- The hidden base of a round, leather-covered stool seat. It carries the padding and holds the cover's edge.
- Datum: the stool's axis and this part's underside.
- Below: a spindle with a 59.9 mm head, chamfered 1 mm round its upper edge, whose shoulder meets the underside, and a tenon 47.9 mm across and 24 mm high.
- Round the spindle, a plate of 140 × 90 mm, held by four 4 × 35 mm wood screws at x = ±50, y = ±30. Their points reach 20 mm above the datum.
- Above: a foam round, 350 × 50 mm, that must be able to breathe.
- Round the edge: 1 mm leather, its outer face an arc of 100 mm radius that is widest, 348 mm across, 40 mm above the datum. It turns under with a 3 mm radius and is held by 13 mm tacks on circles of 296 and 314 mm.
- Load: 1,600 N central, or 1,100 N placed 100 mm off centre.
- 120 a year, in heated rooms.

Tacks and screws all round need a board that holds them in every direction and stays flat, so I use plywood. It is 25 mm thick: the screws get 20 mm of hold, and the 24 mm tenon stops 1 mm below the top, clear of the foam.

The 48 mm socket goes right through. The head's shoulder bears on the wood round it, 1,600 N on about 820 mm², or 2 MPa.

The edge follows the inside of the leather: 344 mm across at the top, curving in to a flat underside about 326 mm across, with a 2 mm round between. The leather therefore turns under without a sharp edge to wear it, and both tack circles lie on flat wood.

Six 10 mm vents on a 200 mm circle let the foam breathe; they clear both the plate and the tacks. The four pilot holes are 2.8 mm, 0.7 of the screw's diameter, and 21 mm deep, so they stay blind. Everything is routed and drilled from the underside.

The model, in CadQuery:

```python
"""Seat board."""

from math import sqrt
import cadquery as cq

SOCKET_D = 48
SEAT_BOTTOM = 404
SEAM_Z, UPPER_PIPING_D = 448, 6
BORDER_D, BORDER_R, BORDER_CORNER = 348, 100, 3
LEATHER_T = 1
BOARD_T, VENT_D, VENT_CIRCLE, VENTS = 25, 10, 200, 6
SCREW_X = 100
SCREW_Y = 60
PILOT_D = 2.8
PILOT_DEPTH = 21
BOARD_Z = SEAT_BOTTOM + LEATHER_T
BORDER_TOP = SEAM_Z - UPPER_PIPING_D / 2


def border_corner():
    """Centre of the round where the border turns under the board."""
    z = SEAT_BOTTOM + BORDER_CORNER
    return BORDER_D / 2 - BORDER_R + sqrt((BORDER_R - BORDER_CORNER) ** 2 - (BORDER_TOP - z) ** 2), z


# The border's arc, behind the leather; heights are from the board's underside,
# but corner_z and BORDER_TOP are from the floor
corner_x, corner_z = border_corner()
wall_x, wall_z = BORDER_D / 2 - BORDER_R, BORDER_TOP - BOARD_Z
wall_r = BORDER_R - LEATHER_T
reach = wall_r / (BORDER_R - BORDER_CORNER)
wall_start = (
    wall_x + (corner_x - wall_x) * reach,
    wall_z + (corner_z - BORDER_TOP) * reach,
)
wall_end = (wall_x + sqrt(wall_r**2 - (wall_z - BOARD_T) ** 2), BOARD_T)

blank = (
    cq.Workplane("XZ")
    .lineTo(corner_x, 0)
    .tangentArcPoint(wall_start, relative=False)
    .tangentArcPoint(wall_end, relative=False)
    .lineTo(0, BOARD_T)
    .close()
    .revolve(360, (0, 0, 0), (0, 1, 0))
)

board = (
    blank.faces(">Z")
    .workplane(origin=(0, 0, 0))
    .hole(SOCKET_D)
    .polarArray(VENT_CIRCLE / 2, 0, 360, VENTS)
    .hole(VENT_D)
    .faces("<Z")
    .workplane(origin=(0, 0, 0))
    .rarray(SCREW_X, SCREW_Y, 2, 2)
    .hole(PILOT_D, PILOT_DEPTH)
)

result = board
```
